- Lower half of a quadcopter's chassis; 3,000 a year. Datum: joint plane with the upper half (z 0), centreline, x to the left, y aft.
- Upper half: 124 mm wide, y -123 to 122, never parted again. Its front tab reaches down 6 mm, 44 wide. Screws in its roof at (±24.5, -116) and (-4, 100), heads down, are driven through this part.
- Four arm forks on axes in the joint plane: through (±91, -130), pointing 29° forward of sideways, and (±81, 132), 33° aft. Shanks are 28 across with flats 20 apart, their upper faces leaning aft by 14° (front) or 20° (rear), and lie 13 to 40 inboard of those points. Three M3 each from below, square to the flats, 19, 27 and 35 inboard: the middle one 5 off the axis away from midships, the others 5 toward it. Thrust: 53 N, up to 320 outboard.
- Belly cover at z -20, over an opening 92 wide, y -90 to 100. Eight 2.2 mm thread-forming screws at x ±49.5, y -66, -38, 28 and 84.
- Payload plate at z -31: M3 at (±25.5, -94), 90 N pull each.
- Leg brackets: side recesses, y ±17, in to x ±49. Two 7 mm hexagon ties, 90 long, cross at y ±22, z -13.
- Outdoors, damp.

The shape is a shallow tray with four half-tubes, wanted by the thousand and loaded in bending, so I mould it in glass-filled nylon. With the joint at the arms' level, cores can reach into the stubs.

Walls are 2.5 mm, and 2.7 in the stubs. Closed by the upper half, a stub has a section modulus of about 2,700 mm³. At the shank's inner end it sees 53 N x 0.36 m = 19 N m, or 7 MPa, low for damp nylon. That holds while the six screws in the shank, three through each half, tie the halves together, as the weld's tongues end short of the stubs. If they slip, each half bends alone: 9.5 N m on about 310 mm³ is 31 MPa, still under a third of the damp nylon's 110 MPa. Two 3 mm ribs and the stub's end wall cradle each shank, and a 10 mm boss backs each screw. The slanted screw holes are drilled after moulding.

Tongues 1.2 thick and 2 high locate the upper half for welding. The payload's bosses take metal inserts, and two ribs tie each boss to the walls. Flared gaps let the leg ties come up through the opening. A 7 mm hole drains the front.

The part in CadQuery (millimetres):

```python
"""Keel: the chassis's lower half. The upper half is called the frame here. The joint plane lies at z 272 (ARM_Z), so take 272 from a height to get the brief's z."""

import math
import cadquery as cq

X = cq.Vector(1, 0, 0)
Z = cq.Vector(0, 0, 1)
SIDES = (1, -1)
CLEAR = {3: 3.4, 4: 4.5}  # clearance holes
PILOT = {2.2: 1.8}  # for thread-forming screws in mouldings
DRAFT = 1
DEEP_DRAFT = 0.6
ROOT_R = 1.2
ARM_Z = 272
FRONT_ARM = dict(hinge=(91, -130), sweep=-29, lean=-14)  # lean of the shank's flats
REAR_ARM = dict(hinge=(81, 132), sweep=33, lean=20)
ARMS = [("front right", FRONT_ARM, -1), ("front left", FRONT_ARM, 1), ("rear left", REAR_ARM, 1), ("rear right", REAR_ARM, -1)]
STUB_END, STUB_ROOT, STUB_W, STUB_H, STUB_R = -13, -60, 36, 32, 7
SHANK_D = 28
SHANK_END = -40
SHANK_FLAT = 10
STUB_HOLES, STUB_SEAT = [(-19, 5), (-27, -5), (-35, 5)], 14
STUB_WALL, STUB_WELL, STUB_BOSS, STUB_RIBS, STUB_RIB = 2.7, 6.4, 10, (-27, -38.5), 3  # a stub is hollow: its wall, its screws' wells and their bosses, and the ribs that the shank lies in
BOSS_D, BRACKET_W, BRACKET_Z, BRACKET_SCREW_Y, BRACKET_SCREWS = 34, 55, (253, 287), 22, ((66, 281), (72, 259))  # x and z of the upper and the lower heads
NICHE = [(49, 285.5), (49, 264), (55, 252)]
NICHE_PLAY = 0.3
TIE_L = 90
TIE_AF = 7
TIE_FOOT = BRACKET_SCREWS[1][1] - TIE_AF / 2
BELLY_Z, FRAME_WALL, SHELL = 252, 2.5, 2
NOSE_Y, TAIL_Y, BODY_X = -125, 122, 62
HATCH, DRAIN_Y = (46, -90, 100), -106  # half width, front, rear
RIB = 1.8
TONGUE_T, TONGUE_H, TONGUES, FRONT_TAB = 1.2, 2, [(-78, -30), (30, 88)], (22, 266)
APRON_T = 2.2
NOSE_FEET = ((41, -78), (24.5, -116))
SPINE_SCREWS = (-60, 20, 100)
MOUNT_FOOT = 241
PLATE = 4
HANGER = (25.5, -94)
DAMPER_PLATE_Z = MOUNT_FOOT - PLATE


def outline(points, plane="XY", start=0, inset=0):
    """A wire through (u, v) corners; (u, v, r) rounds that corner. The inset moves every side of a convex outline inward."""
    corners = []
    for k, (u, v, *r) in enumerate(points):
        corner = cq.Vector(u, v, 0)
        before, after = [(cq.Vector(*points[j % len(points)][:2], 0) - corner).normalized() for j in (k - 1, k + 1)]
        half = before.getAngle(after) / 2
        inward = (before + after).normalized()
        corner = corner + inward * (inset / math.sin(half))
        if r and r[0]:
            radius = r[0] - inset
            reach = radius / math.tan(half)
            middle = corner + inward * (radius / math.sin(half) - radius)
            corners.append([p.toTuple()[:2] for p in (corner + before * reach, middle, corner + after * reach)])
        else:
            corners.append([corner.toTuple()[:2]])
    path = cq.Workplane(plane).workplane(offset=start).moveTo(*corners[0][0])
    for k, corner in enumerate(corners):
        if k:
            path = path.lineTo(*corner[0])
        if len(corner) > 1:
            path = path.threePointArc(corner[1], corner[2])
    return path.close()


def oblong(u0, u1, v0, v1, r=0):
    return [(u0, v0, r), (u1, v0, r), (u1, v1, r), (u0, v1, r)]


def both_sides(half):
    return [*half, *[(-p[0], *p[1:]) for p in reversed(half)]]


def prism(points, start, end, plane="XY"):
    return outline(points, plane, start).extrude(end - start)


def block(x0, x1, y0, y1, z0, z1, r=0):
    return prism(oblong(x0, x1, y0, y1, r), z0, z1)


def spun(profile):
    """Revolves (radius, height) corners about the z axis."""
    return outline(profile, "XZ").revolve(360, (0, 0, 0), (0, 1, 0))


def lofted(sections):
    """A solid through outlines."""
    return cq.Workplane(obj=cq.Solid.makeLoft([section.val() for section in sections], True))


def slope(depth, angle=DRAFT):
    return abs(depth) * math.tan(math.radians(angle))


def tapered(points, start, end, plane="XY", angle=DRAFT):
    """A drafted prism. It has its corners at start, and narrows by the angle toward end."""
    return lofted([outline(points, plane, start), outline(points, plane, end, slope(end - start, angle))])


def placed(body, places):
    """A copy of the body at each place."""
    return cq.Workplane(obj=cq.Compound.makeCompound([body.val().moved(place) for place in places]))


def rib(a, b, tip, root):
    """An upright rib from a to b in plan, which thickens from its tip's height to its root's."""
    run = cq.Vector(*b, 0) - cq.Vector(*a, 0)
    upright = tapered(oblong(0, run.Length, -RIB / 2, RIB / 2), tip, root, angle=-DRAFT)
    return placed(upright, [cq.Location((*a, 0), (0, 0, 1), math.degrees(math.atan2(run.y, run.x)))])


def seat(at, up=Z):
    """The place of a screw's head or a hole's mouth, which looks toward up."""
    return cq.Location(cq.Plane(cq.Vector(*at), cq.Vector(0, 1, 0), up))


def holes(seats, d, start, end):
    """A cylinder at each seat, from start to end below it."""
    return placed(cq.Workplane("XY", origin=(0, 0, -end)).circle(d / 2).extrude(end - start), seats)


def cones(seats, d, start, end, angle=DRAFT):
    """A drafted boss or bore at each seat: d across at start below it, and wider by the angle toward end."""
    return placed(spun([(0, -start), (d / 2, -start), (d / 2 + slope(end - start, angle), -end), (0, -end)]), seats)


def pilots(seats, d, start, end):
    """Moulded holes for thread-forming screws of this size. They have their size half way down."""
    return cones(seats, PILOT[d] - slope(end - start, DEEP_DRAFT), end, start, DEEP_DRAFT)


def at_z(points, z, up=Z):
    return [seat((x, y, z), up) for x, y in points]


STUB_SEATS = [seat((x, y, s * STUB_SEAT), Z * s) for s in SIDES for x, y in STUB_HOLES]
BELLY_SEATS = at_z([(s * 49.5, y) for s in SIDES for y in (-66, -38, 28, 84)], BELLY_Z - SHELL, Z * -1)
STRAP_SEATS = [seat((BRACKET_SCREWS[1][0], s * BRACKET_SCREW_Y, BRACKET_SCREWS[1][1]), X) for s in SIDES]
DRAIN = seat((0, DRAIN_Y, BELLY_Z), Z * -1)
HANGER_SPOTS = [(s * HANGER[0], HANGER[1]) for s in SIDES]
HANGER_SEATS = at_z(HANGER_SPOTS, DAMPER_PLATE_Z, Z * -1)


def heading(k):
    _, arm, side = ARMS[k]
    return arm["sweep"] if side > 0 else 180 - arm["sweep"]


def hand(k):
    """1 for the front left and the rear right arm, -1 for the two others."""
    return 1 if k % 2 else -1


ARM = [cq.Location((side * arm["hinge"][0], arm["hinge"][1], ARM_Z), (0, 0, 1), heading(k)) for k, (_, arm, side) in enumerate(ARMS)]
ROLL = [cq.Location((0, 0, 0), (1, 0, 0), 90 - hand(k) * (90 - arm["lean"])) for k, (_, arm, _) in enumerate(ARMS)]
HINGE = [arm * roll for arm, roll in zip(ARM, ROLL)]
FLANK = [cq.Location((0, 0, 0), (0, 0, 1), turn) for turn in (0, 180)]


def frame_plan(inset, front):
    return both_sides([(36 - inset / 2, NOSE_Y + front, 12), (BODY_X - inset, -90 + inset / 3, 14), (BODY_X - inset, 102 - inset / 2, 8), (40 - inset / 2, TAIL_Y - inset, 8)])


def stub_section(inset=0):
    w, h = STUB_W / 2 - inset, STUB_H / 2 - inset
    return both_sides([(w - slope(h), -h, STUB_R - inset), (w, 0), (w - slope(h), h, STUB_R - inset)])


def stub_screws():
    """Each screw that comes from below: its arm, its seat on that arm, and the outline that its head sweeps on its slanted way in."""
    for k, (arm, roll) in enumerate(zip(ARM, ROLL)):
        for place in [roll * s for s in STUB_SEATS]:
            at = cq.Vector(*place.toTuple()[0])
            along = cq.Vector(*(place * cq.Location((0, 0, 1))).toTuple()[0]) - at
            if along.z < 0:
                skin = ARM_Z - BELLY_Z - 1 if k > 1 and at.x < STUB_RIBS[0] - 1 else STUB_H / 2  # a rear stub's last screw passes the keel's edge
                ys = sorted((at.y, at.y + (skin - abs(at.z)) * along.y / abs(along.z)))
                yield arm, place, lambda d: oblong(at.x - d / 2, at.x + d / 2, ys[0] - d / 2, ys[1] + d / 2, d / 2 - 0.1)


def stub_wells():
    wells = []
    for arm, place, swept in stub_screws():
        well = tapered(swept(STUB_WELL), -8, -STUB_H / 2 - 5, angle=-DRAFT)
        well = well.intersect(placed(block(-30, 30, -30, 30, 0, 30), [place]))
        wells.append(well.val().moved(arm))
    return cq.Workplane(obj=cq.Compound.makeCompound(wells))


def stub_sockets():
    start, end = SHANK_END - 2, STUB_END + 3
    half, flat = (SHANK_D + 1) / 2, SHANK_FLAT + 0.1
    shank = cq.Workplane("YZ").workplane(offset=start).circle(SHANK_D / 2 + 0.1).extrude(end - start)
    return placed(shank.intersect(prism(oblong(-half, half, -flat, flat), start, end, "YZ")), HINGE)


def stub_rooms():
    """The hollows of the stubs' lower halves, which leave a boss under each screw and ribs round the shank."""
    end = -STUB_H / 2 - 6
    room = prism(stub_section(STUB_WALL), STUB_ROOT, STUB_END - FRAME_WALL - 1, "YZ")
    for x in (*STUB_RIBS, STUB_END - FRAME_WALL):
        room = room.cut(tapered(oblong(x - STUB_RIB / 2, x + STUB_RIB / 2, -STUB_W, STUB_W), 0, end, angle=-DRAFT))
    rooms = placed(room, ARM)
    for arm, _, swept in stub_screws():
        rooms = rooms.cut(placed(tapered(swept(STUB_BOSS), -5.5, end, angle=-DRAFT), [arm]))
    return rooms


def side_room():
    """The niche of the left leg's bracket, and the holes of its lower screws."""
    low_x, half = BRACKET_SCREWS[1][0], BOSS_D / 2 + NICHE_PLAY
    niche = tapered(oblong(-half, half, BELLY_Z - 3, NICHE[0][1] + NICHE_PLAY, ROOT_R), BODY_X + 1, NICHE[0][0] - NICHE_PLAY, "YZ", DEEP_DRAFT)
    back = prism([(x - NICHE_PLAY, z) for x, z in NICHE[1:]] + [(NICHE[2][0], BELLY_Z - 4), (0, BELLY_Z - 4)], -BOSS_D, BOSS_D, "XZ")
    return niche.cut(back).union(cones(STRAP_SEATS, CLEAR[4], low_x - TIE_L / 2 + 0.5, low_x - BODY_X - 1, DEEP_DRAFT))


def frame_room():
    """The inside of the keel, round the legs' niches and piers and the rear stubs' roots."""
    tie_z = BRACKET_SCREWS[1][1]
    # each leg's screws pass a pier on each side of its niche
    side = tapered(oblong(NICHE[0][0] - FRAME_WALL, BODY_X, -BRACKET_SCREW_Y, BRACKET_SCREW_Y), ARM_Z, BELLY_Z, angle=-DEEP_DRAFT)
    for y in (-BRACKET_SCREW_Y, BRACKET_SCREW_Y):
        side = side.union(tapered(oblong(TIE_L / 2 + slope(ARM_Z - TIE_FOOT, DEEP_DRAFT), BODY_X, y - 4.4, y + 4.4), ARM_Z, BELLY_Z, angle=-DEEP_DRAFT))
        side = side.cut(tapered(oblong(TIE_L / 2 + 2, BODY_X - FRAME_WALL - 0.2, y - 2.4, y + 2.4), ARM_Z, tie_z + 4.3))
    root = tapered(oblong(STUB_RIBS[1] - STUB_RIB / 2 + 0.1, STUB_END, 0.3 - STUB_W / 2, STUB_W / 2 - 0.3), 0, BELLY_Z - ARM_Z, angle=-DRAFT)
    room = tapered(frame_plan(FRAME_WALL, FRAME_WALL + APRON_T), ARM_Z, BELLY_Z + FRAME_WALL).faces("<Z").edges().fillet(ROOT_R)
    return room.cut(placed(side, FLANK)).cut(placed(root, ARM[2:]))


def keel_body():
    """The keel as a full solid. It is drafted down from the arms' level."""
    rows = [(BELLY_Z, 4, 4), (BELLY_Z + 1.5, 1.5, APRON_T + 0.6), *[(z, slope(z - ARM_Z), APRON_T + slope(z - ARM_Z)) for z in (BELLY_Z + 5, ARM_Z)]]
    body = lofted([outline(frame_plan(inset, front), start=z) for z, inset, front in rows])
    stub = prism(stub_section(), STUB_ROOT, STUB_END, "YZ").intersect(
        prism([(STUB_ROOT, -STUB_H), (STUB_END - slope(STUB_H, DEEP_DRAFT), -STUB_H), (STUB_END, 0), (STUB_ROOT, 0)], -STUB_W, STUB_W, "XZ")
    )
    half, low = BRACKET_W / 2, BRACKET_Z[0]
    flats = prism([(-half, low, 5), (half, low, 5), (half, ARM_Z), (-half, ARM_Z)], -BODY_X, BODY_X, "YZ")  # flat seats for the legs' brackets
    return body.union(placed(stub, ARM)).union(flats).cut(placed(side_room(), FLANK))


def front_tab(play):
    half, low = FRONT_TAB
    return prism(both_sides([(half + play, low), (half + 1 + play, ARM_Z)]), -NOSE_Y - APRON_T - FRAME_WALL - 3 * play, -NOSE_Y - APRON_T + 2 * play, "XZ")


def tongues():
    """Their tips are bevelled, to lead them in. The weld's shear step, which melts away, is not drawn."""
    inner, outer, top = BODY_X - FRAME_WALL, BODY_X - FRAME_WALL + TONGUE_T, ARM_Z + TONGUE_H
    tip = [(outer, top - TONGUE_T / 2), (inner + TONGUE_T / 2, top), (inner, top - TONGUE_T / 2)]
    solids = [prism([(s * x, z) for x, z in ((inner, ARM_Z), (outer, ARM_Z), *tip)], -y1, -y0, "XZ").val() for s in SIDES for y0, y1 in TONGUES]
    return cq.Workplane(obj=cq.Compound.makeCompound(solids))


def tie_gaps():
    """The ties come up through the hatch, where the piers' feet lead them in; and the walls of the niches are cored from below."""
    mouth, (back, knee), (foot, _) = TIE_L / 2 + slope(TIE_FOOT - BELLY_Z, 10 * DRAFT), *NICHE[1:]
    half = BRACKET_SCREW_Y - 3.8
    gaps = tapered(oblong(-foot, foot, -half, half), BELLY_Z, knee, angle=3 * DRAFT).intersect(
        prism(both_sides([(foot - FRAME_WALL - 0.7, BELLY_Z), (back - FRAME_WALL - 0.7, knee)]), -BOSS_D, BOSS_D, "XZ")
    )
    for y in (-BRACKET_SCREW_Y, BRACKET_SCREW_Y):
        gaps = gaps.union(tapered(oblong(-mouth, mouth, y - 6, y + 6), BELLY_Z, TIE_FOOT + 1, angle=10 * DRAFT))
    return gaps


def moulded_keel():
    """The keel before the stubs' slanted holes are drilled."""
    (half, front, rear), top = HATCH, BELLY_Z + 7
    room = frame_room().cut(cones(BELLY_SEATS, 5, 10.5, SHELL))
    for s in SIDES:  # two ribs tie each hanger to the walls
        for end in ((s * 33.5, NOSE_Y + 4), (s * 48, -108)):
            room = room.cut(rib((s * HANGER[0], HANGER[1]), end, top, BELLY_Z))

    keel = keel_body().cut(room)
    keel = keel.cut(stub_rooms()).cut(stub_sockets()).cut(stub_wells())
    keel = keel.cut(front_tab(0.1)).union(tongues())

    hatch = block(-half, half, front, rear, BELLY_Z, BELLY_Z + FRAME_WALL, 8)
    for y in (-BRACKET_SCREW_Y, BRACKET_SCREW_Y):
        hatch = hatch.cut(tapered(oblong(-BODY_X, BODY_X, y - 4.4, y + 4.4), ARM_Z, BELLY_Z, angle=-DEEP_DRAFT))
    keel = keel.cut(hatch).cut(tie_gaps())

    wide = 4.5 + slope(BELLY_Z - MOUNT_FOOT)
    hanger = [(0, 0), (4.5, 0), (wide, BELLY_Z - MOUNT_FOOT), (wide, BELLY_Z + FRAME_WALL - MOUNT_FOOT), (4.5, top - MOUNT_FOOT), (0, top - MOUNT_FOOT)]
    keel = keel.union(placed(spun(hanger), at_z(HANGER_SPOTS, MOUNT_FOOT)))
    keel = keel.cut(cones(HANGER_SEATS, 4.8, PLATE + 9, top - DAMPER_PLATE_Z))
    keel = keel.cut(holes(HANGER_SEATS, 4, 0, PLATE + 4))
    keel = keel.cut(holes(HANGER_SEATS, CLEAR[3], 0, PLATE + 7))
    keel = keel.cut(pilots(BELLY_SEATS, 2.2, SHELL, 10.5))

    x, y = NOSE_FEET[1]
    drivers = at_z([(x, y), (-x, y), (-4, SPINE_SCREWS[2])], BELLY_Z, Z * -1)
    keel = keel.cut(holes(drivers, 7, 0, FRAME_WALL + ROOT_R))  # for the screwdriver that reaches the upper half's screws
    return keel.cut(holes([DRAIN], 7, 0, FRAME_WALL))


def make_keel():  # the chassis's lower half, parted at the joint plane so that the mould reaches into the stubs
    return moulded_keel().cut(holes([arm * place for arm, place, _ in stub_screws()], CLEAR[3], 0, 5))


result = make_keel()
```
